- Covers the back of a robot's upper arm, over a structural web and two air tubes.
- Datum: shoulder axis; x along the arm, y up from its centre line.
- Side plates: 92 mm over their outsides, top edge at y = 70.
- The web's top is at y = 77 over the middle 54 mm and slopes down at 30° to both sides.
- The web's M3 screws enter through each plate at y = 66, at 28.5, 57 and 85.5 mm to both sides of x = 142. Heads are 5.7 mm across. At least eight of the twelve must clamp metal only.
- Two 4 mm tubes come in from above at x = 142, 16.5 and 21.5 mm off the middle, both to the left, looking from the shoulder along the arm with its back up.
- With the arm 5° past upright, its end buffer crushed, a fixed motor comes down to y = 79.6 over the middle 40 mm, up to x = 120.
- Light knocks only. 300 a year.

This is a thin domed hood with a sunk roof. At 300 a year a mould is hard to pay back, so I print it in PA12 powder, 2 mm thick.

It is 196 mm long, and its sides lie on the outside of the plates. Four 3.4 mm holes, 57 mm from the middle, share the web's own screws, so the cover needs no threads of its own. The other eight screws sit in open slots, 6.5 mm wide, and clamp metal directly. The cover lifts off without loosening them.

The roof rises to y = 83 at the ends and 85 in the middle, to clear the web's shoulders. The motor would hit that, so the roof is sunk over 78 × 44 mm at the shoulder end. The recess floor lies 0.3 mm above the web, with its top at y = 79.3.

A 34 × 13 mm slot lets the tubes in at a slant.

The model, in FreeCAD:

```python
"""Upper cover. x runs along the arm from the cover's middle, 142 mm from the shoulder axis; y runs across, toward the tubes; z is the brief's y."""

import math
import FreeCAD as App
import Part
from FreeCAD import Vector

CLEAR = {3: 3.4, 4: 4.5, 5: 5.5, 6: 6.6, 8: 9}
PLATE = 6
UPPER_IN = 40
UPPER_OUT = UPPER_IN + PLATE
UPPER_COVER = (142, 196, (28.5, 57, 85.5))
COVER_WALL = 2
COVER_EDGE = 61
COVER_SCREW_LEVEL = 66
COVER_EAVE = 72
UPPER_COVER_RISES, UPPER_COVER_SLOT = (11, 12, 13, 12, 11), 6.5  # its roof clears the back web, and its slots the heads of that web's screws
BACK_WEB_LEVEL = 62
BACK_WEB_THICK = 15
MOTOR_RELIEF = (78, 44, 3)  # length, width and corner: the upper cover's roof is sunk there, to clear the waist's motor with the shoulder's buffer pressed flat
MOTOR_RELIEF_LEVEL = BACK_WEB_LEVEL + BACK_WEB_THICK + 0.3  # the underside of its floor
TUBE_INSET = 3  # the air tubes keep nearer to the middle through the cover and the back web's window
TUBE_SLOT = (0, 22 - TUBE_INSET, 34, 13)  # along, across, length and width
BOTH = (1, -1)


def arm_cover(cover, half_width, rises, slot):
    """A domed hood whose two flanges lie on the outside of the side plates; x from its middle."""
    _, length, steps = cover
    sections = []
    for k, rise in enumerate(rises):
        x = length * (k / (len(rises) - 1) - 0.5)
        out = half_width + COVER_WALL
        outer = Part.Arc(Vector(x, out, COVER_EAVE + 1), Vector(x, 0, COVER_EAVE + rise), Vector(x, -out, COVER_EAVE + 1))
        inner = Part.Arc(Vector(x, -half_width, COVER_EAVE - 0.5), Vector(x, 0, COVER_EAVE + rise - COVER_WALL), Vector(x, half_width, COVER_EAVE - 0.5))
        left = Part.makePolygon([
            Vector(x, -out, COVER_EAVE + 1),
            Vector(x, -out, COVER_EDGE),
            Vector(x, -half_width, COVER_EDGE),
            Vector(x, -half_width, COVER_EAVE - 0.5),
        ])
        right = Part.makePolygon([
            Vector(x, half_width, COVER_EAVE - 0.5),
            Vector(x, half_width, COVER_EDGE),
            Vector(x, out, COVER_EDGE),
            Vector(x, out, COVER_EAVE + 1),
        ])
        sections.append(Part.Wire([outer.toShape()] + left.Edges + [inner.toShape()] + right.Edges))
    hood = Part.makeLoft(sections, True, False, False, 8)

    y = -2 * half_width
    across = Vector(0, 4 * half_width, 0)
    cuts = []
    for side in BOTH:
        cuts.append(Part.makeCylinder(CLEAR[3] / 2, across.y, Vector(side * steps[1], y, COVER_SCREW_LEVEL), Vector(0, 1, 0)))

        # rounded lower corners
        end = length / 2
        start = Vector(side * (end - 5), y, COVER_EDGE)
        middle = Vector(side * (end - 5 + 5 * math.sqrt(0.5)), y, COVER_EDGE + 5 - 5 * math.sqrt(0.5))
        stop = Vector(side * end, y, COVER_EDGE + 5)
        lines = Part.makePolygon([
            stop,
            Vector(side * (end + 5), y, COVER_EDGE + 5),
            Vector(side * (end + 5), y, COVER_EDGE - 5),
            Vector(side * (end - 5), y, COVER_EDGE - 5),
            start,
        ])
        corner = Part.Wire([Part.Arc(start, middle, stop).toShape()] + lines.Edges)
        cuts.append(Part.Face(corner).extrude(across))

        for step in steps[::2]:  # open slots
            x = side * step
            low = 2 * COVER_EDGE - COVER_SCREW_LEVEL
            start = Vector(x - slot / 2, y, COVER_SCREW_LEVEL)
            stop = Vector(x + slot / 2, y, COVER_SCREW_LEVEL)
            top = Part.Arc(start, Vector(x, y, COVER_SCREW_LEVEL + slot / 2), stop)
            lines = Part.makePolygon([stop, Vector(x + slot / 2, y, low), Vector(x - slot / 2, y, low), start])
            cuts.append(Part.Face(Part.Wire([top.toShape()] + lines.Edges)).extrude(across))
    return hood.cut(cuts)


def motor_relief(wall):
    """Space above the relief's floor, or above that of a wall that thick round it; it is open toward the shoulder."""
    length, width, corner = MOTOR_RELIEF
    x = -UPPER_COVER[1] / 2
    block = Part.makeBox(
        length + wall, width + 2 * wall, max(UPPER_COVER_RISES),
        Vector(x, -width / 2 - wall, MOTOR_RELIEF_LEVEL + COVER_WALL - wall),
    )
    corners = [
        e for e in block.Edges
        if e.BoundBox.ZLength > 1 and abs(e.CenterOfMass.x - (x + length + wall)) < 0.01
    ]
    return block.makeFillet(corner + wall, corners)


def make_upper_cover():
    cover = arm_cover(UPPER_COVER, UPPER_OUT, UPPER_COVER_RISES, UPPER_COVER_SLOT)

    # the relief's walls and floor reach up to the underside of the roof
    pieces = motor_relief(COVER_WALL).cut(cover).Solids
    under_roof = min(pieces, key=lambda s: s.CenterOfMass.z)
    cover = cover.fuse(under_roof).removeSplitter()
    cover = cover.cut(motor_relief(0))

    x, y, length, width = TUBE_SLOT
    r = width / 2
    half = length / 2 - r
    a = Vector(x - half, y - r, COVER_EAVE)
    b = Vector(x + half, y - r, COVER_EAVE)
    c = Vector(x + half, y + r, COVER_EAVE)
    d = Vector(x - half, y + r, COVER_EAVE)
    outline = Part.Wire([
        Part.LineSegment(a, b).toShape(),
        Part.Arc(b, Vector(x + half + r, y, COVER_EAVE), c).toShape(),
        Part.LineSegment(c, d).toShape(),
        Part.Arc(d, Vector(x - half - r, y, COVER_EAVE), a).toShape(),
    ])
    return cover.cut(Part.Face(outline).extrude(Vector(0, 0, 2 * max(UPPER_COVER_RISES))))


result = make_upper_cover()
Part.show(result)
```
